Everything that moves in our record cleaning arm balances on this pin. The arm weighs 22 g and must swing at the lightest push, so friction has to act close to the axis. Sizes are from the flat top of the aluminium post that holds the pin.

- Seat in the post: 2.00 mm across, 4 mm deep, blind.
- Centre of turning: 6.5 mm above the post's top.
- Socket in the arm, brass: round bottom of 0.9 mm radius, then 1 mm of straight wall, then a flare to a 3.7 mm mouth 5.7 mm below the centre of turning.
- The arm must tilt at least 10° every way before the mouth touches the pin.

A thumb may press straight down with 100 N. The arm lifts off for cleaning, so the bare pin must not prick a finger. Expect 7,000 sweeps. 10,000 pins a year.

A fine point would have the least friction, but it would prick and would dig into brass under 100 N. A ball end is blunt and still touches the socket over a very small spot. At 1.6 mm across it has 0.1 mm of play all round in the socket, so it can tilt between the straight walls.

Below the ball the pin narrows to a 1.2 mm needle. The mouth then touches it at 12°. If the 2 mm shank ran on upward, contact would come at 8°. Under the thumb the needle carries 100 N / 1.13 mm² = 88 MPa.

The shank is 2.015 mm across, a press fit, with a 15° lead-in 0.6 mm long. It goes down to the seat's floor, which fixes the height. The shoulder where shank meets needle takes the punch, so the ball is never struck.

Stainless 420 is turned, hardened against wear, then ground.

The model, in FreeCAD:

```python
"""Pivot pin, ball end up. Z = 0 is its foot, on the seat's floor; the post's flat top is at Z = 4."""

from math import radians, tan
import FreeCAD as App
import Part
from FreeCAD import Vector

PIN_HOLE_D = 2
PIN_HOLE_DEPTH = 4
PIN_D, PIN_L = PIN_HOLE_D + 0.015, 10.5  # length up to the centre of the point
PRESS_LEAD, PRESS_ANGLE = 0.6, 15  # lead-in at the pin's foot
NEEDLE_D = 1.2  # above the shoulder that the punch bears on
POINT_R = 0.8  # a ball, which can tilt in a straight-walled socket and is blunt when the arm is off
PIN_FOOT_R = PIN_D / 2 - PRESS_LEAD * tan(radians(PRESS_ANGLE))
SHOULDER_H = (PIN_D - NEEDLE_D) / 2
NEEDLE_Z = PIN_HOLE_DEPTH + SHOULDER_H

lead = Part.makeCone(PIN_FOOT_R, PIN_D / 2, PRESS_LEAD)
shank = Part.makeCylinder(PIN_D / 2, PIN_HOLE_DEPTH - PRESS_LEAD, Vector(0, 0, PRESS_LEAD))
shoulder = Part.makeCone(PIN_D / 2, NEEDLE_D / 2, SHOULDER_H, Vector(0, 0, PIN_HOLE_DEPTH))
needle = Part.makeCylinder(NEEDLE_D / 2, PIN_L - NEEDLE_Z, Vector(0, 0, NEEDLE_Z))
point = Part.makeSphere(POINT_R, Vector(0, 0, PIN_L))

result = lead.multiFuse([shank, shoulder, needle, point]).removeSplitter()
Part.show(result)
```
